A 1,600 kg welding machine stands on four electric jacks while it works. This part hangs one jack under the deck and passes its push into the frame.

Datum: the jack's vertical axis.
- Above: the flat underside of a 6 mm steel deck plate.
- To either side: two parallel steel beams, 80 mm high, whose faces stand 130 mm from the axis. Both must share the load, as the deck alone would dish.
- Below: the jack's flange, 110 mm square and 12 mm thick, with four M10 × 25 screws put in from below on an 84 mm square.
- Load: 10 kN upwards.
- The jack must come off without reaching above the deck.
- Dry halls and open yards.
- 400 a year.

The push has to reach both beams, so I make the pad a plain bar that spans the 260 mm between them and is welded to beams and deck. Its width is the jack flange's 110 mm. It is 258 mm long: at the full 260 mm it would have no play, and beams welded a millimetre too close would keep it out. The welds bridge the 1 mm left at each end.

Thickness comes from bending and from thread. At the screw rows the moment is 5 kN × (130 − 42) mm = 440 N m. Two 10 mm holes leave 90 mm of width, and 90 × 15² / 6 = 3,375 mm³, so the stress is 130 N/mm² with no help from the deck. S235 carries that and welds easily.

The 15 mm also takes the 13 mm of screw that passes the flange. The threads are in the pad itself, so nobody has to hold a nut above the deck. It is laser-cut from plate and tapped; nothing needs milling.

CAD program (CadQuery, mm):

```python
"""Leg pad."""

import cadquery as cq

LEG_PAD = (110, 258, 15)  # its length leaves 1 to the beam at each end, for the weld to bridge
LEG_BOLTS = 84

result = (
    cq.Workplane("XY")
    .box(*LEG_PAD, centered=(True, True, False))
    .faces(">Z")
    .workplane(origin=(0, 0, 0))
    .rarray(LEG_BOLTS, LEG_BOLTS, 2, 2)
    .hole(10)
)
```
